- Removable front wall of a forge vehicle's hydraulic oil tank.
- Datum: the centre of the tank's front frame, which is 575 wide, 905 high and 36 broad all round.
- The frame has 34 blind M8 threads, 18 in from its edges: 8 across the top and bottom, 11 up each side, evenly spaced. A 2.5 mm rubber gasket lies between.
- An oil sight glass sits in a welded boss of 60 diameter, 30 below the datum.
- A blanking block is held by two M10 bolts, 100 above the datum, at 90 and 194 to the left. Their blind threads are in a pad, 145 x 44 and 25 thick, which is welded oil-tight behind the cover, since these holes lie below the oil's surface.
- Handles are welded on later.
- Oil stands up to 775 deep behind it: about 7 kPa at the bottom.
- It must come off by crane for cleaning.
- 6 a year.

Sealing matters more than strength here, since the oil presses with only 7 kPa. The 34 screws stand 77 and 87 apart, and a 6 mm plate is stiff enough between them to squeeze the gasket evenly. S235 takes the welds of boss, pad and handles.

At 6 mm the cover weighs about 25 kg, awkward to hold against a gasket while starting screws. An eye 54 wide with a hole of 34 therefore rises from the middle of the top edge. It belongs to the same cut outline, so it needs no weld.

The screw holes are 9, the boss hole 60.3 and the two block holes 11. Everything is profile cut in one setting. The outer edges and those of the eye are then broken by 0.5, because people handle the cover at each cleaning.

The model, in build123d:

```python
"""Tank cover."""

from math import acos, degrees, pi
from build123d import *

EDGE_BREAK = 0.5
CLEAR = {3: 3.4, 5: 5.5, 6: 6.6, 8: 9, 10: 11, 12: 13.5, 16: 17.5, 20: 22, 24: 26, 30: 33}
TANK_X = (415, 990)
TANK_Z = (705, 1610)
TANK_T = 6
TANK_W = TANK_X[1] - TANK_X[0]
TANK_H = TANK_Z[1] - TANK_Z[0]
COVER_INSET = 18
COVER_COLUMNS = 8
COVER_ROWS = 11
COVER_EYE, COVER_EYE_BORE, COVER_EYE_Z = 54, 34, 18  # lifting eye on the cover's top edge
GLASS_AT = (0, -30)
BLANK_AT = (-142, 100)


def outline(*corners):
    """A sketch whose edge runs anticlockwise round circles (x, y, r): no r is a sharp corner, a negative r a hollow."""
    circles = [(Vector(c[0], c[1]), c[2] if len(c) > 2 else 0) for c in corners]
    runs = []
    for (a, ra), (b, rb) in zip(circles, circles[1:] + circles[:1]):
        out = (b - a).normalized().rotate(Axis.Z, -degrees(acos((ra - rb) / (b - a).length)))
        runs.append((a + out * ra, b + out * rb))
    with BuildSketch() as sketch:
        with BuildLine():
            for (start, end), (onward, _), (_, r) in zip(runs, runs[1:] + runs[:1], circles[1:] + circles[:1]):
                Line(start, end)
                if r:
                    TangentArc(end, onward, tangent=end - start)
        make_face()
    return sketch.sketch


def rectangle(width, height, radius=0):
    with BuildSketch() as sketch:
        RectangleRounded(width, height, radius) if radius else Rectangle(width, height)
    return sketch.sketch


def holes(d, *places):
    """Holes along z, right through the piece that is being built."""
    with Locations(*places or [(0, 0)]):
        Hole(d / 2)


def cut_edges(face, over=CLEAR[24]):
    """The outline of a plate's face, and its openings over this diameter."""
    return [face.outer_wire(), *[w for w in face.inner_wires() if w.length > pi * over]]


def plate_edges(plate, *over):
    return [e for face in plate.faces().filter_by(Plane.XY).sort_by(SortBy.AREA)[-2:] for wire in cut_edges(face, *over) for e in wire.edges()]


def deburred(make, edges=plate_edges):
    """Breaks the cut edges of a piece on both its sides; its blank is the piece as cut."""
    def finished():
        with BuildPart() as piece:
            add(make())
            chamfer(edges(piece), EDGE_BREAK)
        return piece.part

    finished.blank = make
    return finished


def rim_holes(width, height, columns, rows):
    """Screw holes evenly spaced round a cover."""
    return [((i / (columns - 1) - 0.5) * (width - 2 * COVER_INSET), (j / (rows - 1) - 0.5) * (height - 2 * COVER_INSET))
            for j in range(rows) for i in range(columns) if i in (0, columns - 1) or j in (0, rows - 1)]


TANK_HOLES = rim_holes(TANK_W, TANK_H, COVER_COLUMNS, COVER_ROWS)
BLANK_HOLES = [(-52, 0), (52, 0)]
BOSS_D = 60


@deburred
def make_tank_cover():
    with BuildPart() as cover:
        extrude(rectangle(TANK_W, TANK_H, 5), TANK_T)
        eye = (0, TANK_H / 2 + COVER_EYE_Z)
        extrude(outline((-COVER_EYE / 2, TANK_H / 2), (COVER_EYE / 2, TANK_H / 2), (*eye, COVER_EYE / 2)), TANK_T)
        holes(COVER_EYE_BORE, eye)
        holes(CLEAR[8], *TANK_HOLES)
        holes(BOSS_D + 0.3, GLASS_AT)
        with Locations(BLANK_AT):
            holes(CLEAR[10], *BLANK_HOLES)
    return cover.part


result = make_tank_cover()
```
